This is the right end wall of a mower's control box, where the user switches the machine on and plugs in the charger, and where a fan draws in air. The box is a channel of 2 mm sheet, 112 mm deep and 260 mm high, with 2 mm inside bend radii and 22 mm lips round its open rear for a cover's seal. From the front wall's outer face at mid-height, (back, up) in mm, the wall carries a 60 mm fan and its outside filter at (58, 70), with M4 screws on a 50 mm square; a breaker with a 30 mm boss at (70, -15), with M5 screws 30 mm above and below; and an M22 socket at (40, -85). Rain, dust and hose water strike it; 500 are needed a year.

The wall must close the box and finish its sealing frame. I use the same 2 mm DC01 as the channel, laser cut with one bend, and weld it in before coating, so no seam is left open to water. At each rear corner the wall's edge stops 2 mm short of the channel's lip over a height of about 20 mm; the weld must fill this gap too, over a copper backing bar.

It fits between the channel's walls: 260 − 2 × 2 = 256 mm high, with its front corners rounded to 2 mm to follow the channel's bends. At the rear it turns inward by 22 mm, level with the other lips, so the seal lies on one flat frame. That lip is 215 mm high and drops into the 216 mm between the channel's lips.

The openings follow the units: 54 mm for air, which leaves the fan's frame and the filter's seal metal to lie on; 32 mm round the breaker's boss; and 22.5 mm for the socket. Screw holes are 4.5 and 5.5 mm. All are cut in the flat in one setting, so each unit's holes agree without drilling on assembly.

The part in CadQuery (millimetres):

```python
"""Service end. The front wall's outer face is at y = 400 and mid-height at z = 0; the heights in the constants count from 430 mm below that."""

import cadquery as cq

CLEAR = {3: 3.4, 4: 4.5, 5: 5.5, 6: 6.6, 8: 9, 10: 11, 12: 13}  # clearance holes


def corners(u, v):
    return [(u, v), (-u, v), (-u, -v), (u, -v)]


BOX_FRONT, BOX_REAR, BOX_FOOT, BOX_TOP, BOX_T, BOX_LIP = 400, 512, 300, 560, 2, 22
BOX_MID = (BOX_FOOT + BOX_TOP) / 2
FAN_AT, FAN_SCREWS, BREAKER_AT, BREAKER_SCREWS, SOCKET_AT = (458, 500), corners(25, 25), (470, 415), [(0, -30), (0, 30)], (440, 345)  # (y, z) on the right end
AIR_HOLE = 54


def box_end():
    """The right end's blank shape: its outer face at x = 0, the middle of the box at z = 0."""
    high, flange = BOX_TOP - BOX_MID - BOX_T, BOX_REAR - 2 * BOX_T
    wall = (
        cq.Workplane("XY", origin=(0, BOX_FRONT + BOX_T, 0))
        .box(BOX_T, flange - BOX_FRONT - BOX_T, 2 * high, centered=(False, False, True))
        .edges("|X and <Y")
        .fillet(BOX_T)
    )
    lip = (
        cq.Workplane("XY")
        .moveTo(BOX_LIP, BOX_REAR)
        .lineTo(2 * BOX_T, BOX_REAR)
        .tangentArcPoint((0, flange), relative=False)
        .lineTo(0, flange - 10)
        .lineTo(BOX_T, flange - 10)
        .lineTo(BOX_T, flange)
        .tangentArcPoint((2 * BOX_T, BOX_REAR - BOX_T), relative=False)
        .lineTo(BOX_LIP, BOX_REAR - BOX_T)
        .close()
        .extrude(BOX_TOP - BOX_MID - BOX_LIP - 0.5, both=True)
    )
    return wall.union(lip)


def make_service_end():
    face = cq.Workplane("YZ", origin=(0, 0, -BOX_MID))
    return (
        box_end()
        .copyWorkplane(face)
        .pushPoints([FAN_AT])
        .circle(AIR_HOLE / 2)
        .cutBlind(BOX_T)
        .pushPoints([(FAN_AT[0] + u, FAN_AT[1] + v) for u, v in FAN_SCREWS])
        .circle(CLEAR[4] / 2)
        .cutBlind(BOX_T)
        .pushPoints([(BREAKER_AT[0] + u, BREAKER_AT[1] + v) for u, v in BREAKER_SCREWS])
        .circle(CLEAR[5] / 2)
        .cutBlind(BOX_T)
        .pushPoints([BREAKER_AT])
        .circle(32 / 2)
        .cutBlind(BOX_T)
        .pushPoints([SOCKET_AT])
        .circle(22.5 / 2)
        .cutBlind(BOX_T)
    )


result = make_service_end()
```
